The camera on a filming drone stands on this piece, which spans two tilting side rails. Datum: middle of its front edge, on the top face.

- Rails: inner faces 96 mm apart and 4 mm thick. M3 x 10 screws come through them 6 and 42 mm behind the front edge, 4 mm below the top.
- Camera: 1/4-20 thread 24 mm behind the front edge, with a 1 mm pad under the body. The screw is 9.5 mm long under its head and must enter by 4.5 mm. Its head, 11 mm across and 3.4 high, may not hang below the piece. The camera should slide 2 mm to the rear.
- At the lowest tilt, two round brackets of 7 mm radius lie beneath, centred 24.3 mm back and 14.7 mm down, between 37 and 46 mm to each side. Keep 3 mm clear.
- Load: 80 N downward at the camera screw.
- Keep it light; 60 a year.

The screw's length fixes the web: 9.5 - 4.5 - 1 = 4 mm. The edges need more, since M3 threads go in from the side, so I mill the piece from 7075-T6, 96 x 48 x 8 mm, and hollow it from below.

A channel 70 mm wide and 4 mm deep leaves the web and houses the 3.4 mm screw head. The brackets' tops are 7.7 mm below the top face, so 8 mm edges would hit them. A relief 24 mm long across both edges brings the underside up to 4 mm and gives 3.7 mm of clearance. Four corner blocks, 13 x 12 mm, stay full height around the edge threads, which are 7.5 mm deep for 6 mm of screw.

Two windows of 20 x 30 mm save mass. The weakest section is beside them, about 14 mm from the middle, with 18 mm of web left: 40 N × 34 mm / (18.2 × 4² / 6) = 28 MPa. The camera hole is a slot 6.6 mm wide with 2 mm of travel.

The part in CadQuery (millimetres):

```python
"""Platform. The origin is the middle of the front edge on the underside, 8 mm below the brief's datum; y runs to the rear, z up."""

import cadquery as cq

PLATFORM_W = 96
PLATFORM_L = 48
PLATFORM_H = 8
PLATFORM_WEB, PLATFORM_CHANNEL, PLATFORM_RELIEF = 4, 70, 24  # the relief clears the two round brackets at the lowest tilt
CAMERA_SLOT_W = 6.6
CAMERA_SLIDE = 2
PLATFORM_WINDOW = (21, 20, 30)  # x, width, length
RAIL_SCREW_B = (6, 42)
EDGE_HOLES = [(b, 3, 2.5, 7.5, 9.5) for b in RAIL_SCREW_B]  # place, thread, tap drill, and their depths
RAIL_X = PLATFORM_W / 2
UP = (True, True, False)

middle = cq.Workplane("XY", origin=(0, PLATFORM_L / 2, 0))

windows = (
    middle.rarray(2 * PLATFORM_WINDOW[0], 1, 2, 1)
    .box(*PLATFORM_WINDOW[1:], PLATFORM_H, centered=UP)
    .edges("|Z")
    .fillet(4)
)
camera_slot = (
    cq.Workplane("XY", origin=(0, (PLATFORM_L + CAMERA_SLIDE) / 2, 0))
    .slot2D(CAMERA_SLIDE + CAMERA_SLOT_W, CAMERA_SLOT_W, 90)
    .extrude(PLATFORM_H)
)

platform = (
    middle.box(PLATFORM_W, PLATFORM_L, PLATFORM_H, centered=UP)
    .edges("|Z")
    .fillet(1.5)
    .cut(windows)
    .cut(camera_slot)
    .cut(middle.box(PLATFORM_CHANNEL, 2 * PLATFORM_L, PLATFORM_H - PLATFORM_WEB, centered=UP))
    .cut(middle.box(2 * PLATFORM_W, PLATFORM_RELIEF, PLATFORM_H - PLATFORM_WEB, centered=UP))
)

for side in (-1, 1):
    for b, size, drill, tapped, drilled in EDGE_HOLES:
        edge = cq.Workplane(cq.Plane(origin=(side * RAIL_X, b, PLATFORM_H / 2), xDir=(0, 1, 0), normal=(side, 0, 0)))
        platform = platform.cut(edge.circle(size / 2).extrude(-tapped))
        platform = platform.cut(edge.circle(drill / 2).extrude(-drilled))

result = platform
```
